This seals the battery hatch in the deck of a rescue robot.
- Opening in the deck: 262 x 208 mm, corners 8 mm, centred on the datum.
- Hatch plate: 304 x 250 mm, corners 8 mm, same centre. The gasket is stuck to it and must stay on when the hatch is lifted.
- Eight M5 thumb screws, tightened by hand only: at x 0 and ±142, y 0 and ±115, none in the middle.
- At each screw a metal limiter, 10 mm across and 2 mm high, sets the gap. The gasket must keep the limiters from falling out.
- Rain and dust to IP65; opened at every battery change.
- 25 a year.

Thumb screws give little force, so the seal has to be soft. I choose closed-cell EPDM foam, self-adhesive on one side. It takes up no water and recovers after each opening.

The sheet is 3 mm thick, and the limiters stop the hatch at 2 mm. The foam is squeezed by a third every time, however hard the screws are turned.

The ring fills the hatch's whole 21 mm margin. That leaves about 6 mm of unbroken foam between each limiter and the opening, so water that comes down a screw still meets a seal. The limiter holes are 9.7 mm, 0.3 mm under the limiters, and the foam grips them.

It is cut in one piece from sheet, so there is no joint to leak.

CAD program (CadQuery, mm):

```python
"""Hatch gasket."""

import cadquery as cq

COVER_LAP, COVER_SCREW_LINE, COVER_R = 21, 11, 8  # the hatch's lap beyond its opening, its screws' distance from the opening's edge, and the corners' radius
GASKET_T = 3
LIMITER_HOLE = 9.7
HATCH = (262, 208)
HATCH_GRID = (3, 3)


def round_opening(size, counts):
    """The screws of a cover, evenly spaced round its opening."""
    steps = [[round((length + 2 * COVER_SCREW_LINE) * (k / (count - 1) - 0.5)) for k in range(count)] for length, count in zip(size, counts)]
    return [(x, y) for x in steps[0] for y in steps[1] if abs(x) > size[0] / 2 or abs(y) > size[1] / 2]


HATCH_SCREWS = round_opening(HATCH, HATCH_GRID)

result = (
    cq.Workplane("XY")
    .rect(*[length + 2 * COVER_LAP for length in HATCH])
    .rect(*HATCH)
    .extrude(GASKET_T)
    .edges("|Z")
    .fillet(COVER_R)
    .faces(">Z")
    .workplane(origin=(0, 0, GASKET_T))
    .pushPoints(HATCH_SCREWS)
    .hole(LIMITER_HOLE)
)
```
